- Keeps dust and splashes out of a robot joint, between its cast housing and its plastic cap.
- Housing: a 116 mm cylinder with a 4 mm wall, cut off at 21°, so the rim is an ellipse.
- Datum: the ellipse's centre, x along its long axis. Three M3 screws at (27.0, ±43.7) and (-54.1, 0) go into columns 11 mm across.
- Cap: three stops, 6 mm across, surround the screws and rest on the columns. They hold the cap 1.3 mm above the rim.
- The cap is thin plastic, held by those three screws only, so the seal must press lightly. It comes off for service.
- The machined rim is flat.
- 75 a year.

With only three screws in a thin cap, a hard seal would bow the cap between them. Closed-cell foam seals at low pressure and keeps water out of its own pores.

The stops fix the gap at 1.3 mm. A 2 mm sheet is then squeezed by 35%, however hard the screws are turned.

The outline follows the rim: an ellipse of 124.3 × 116 mm outside, with a band as wide as the 4 mm wall. Round each screw the band grows into an 11 mm pad that matches the column. A 6.4 mm hole in each pad lets the stop reach the metal, and the three stops also hold the loose gasket in place while the cap goes on.

It is a flat shape and only 75 are needed a year, so it is cut from sheet by laser, without a die.

The model, in CadQuery:

```python
"""Large gasket."""

import math
import cadquery as cq

# J1 to J3
r = 58
rim_tilt = 21
column_at = 50.5
CAST_WALL = 4
CAP_SCREWS = (60, 180, 300)
COLUMN_R = 5.5
GASKET_T = 2
CAP_STOP_D = 6


def sin(degrees):
    return math.sin(math.radians(degrees))


def cos(degrees):
    return math.cos(math.radians(degrees))


def polar(r, angle):
    return r * cos(angle), r * sin(angle)


screws = [(x / cos(rim_tilt), y) for x, y in (polar(column_at, a) for a in CAP_SCREWS)]

columns = cq.Workplane("XY").pushPoints(screws).circle(COLUMN_R).extrude(GASKET_T)
holes = cq.Workplane("XY").pushPoints(screws).circle(CAP_STOP_D / 2 + 0.2).extrude(GASKET_T)

piece = (
    cq.Workplane("XY")
    .ellipse(r / cos(rim_tilt), r)
    .ellipse((r - CAST_WALL) / cos(rim_tilt), r - CAST_WALL)
    .extrude(GASKET_T)
    .union(columns)
    .cut(holes)
)

result = piece
```
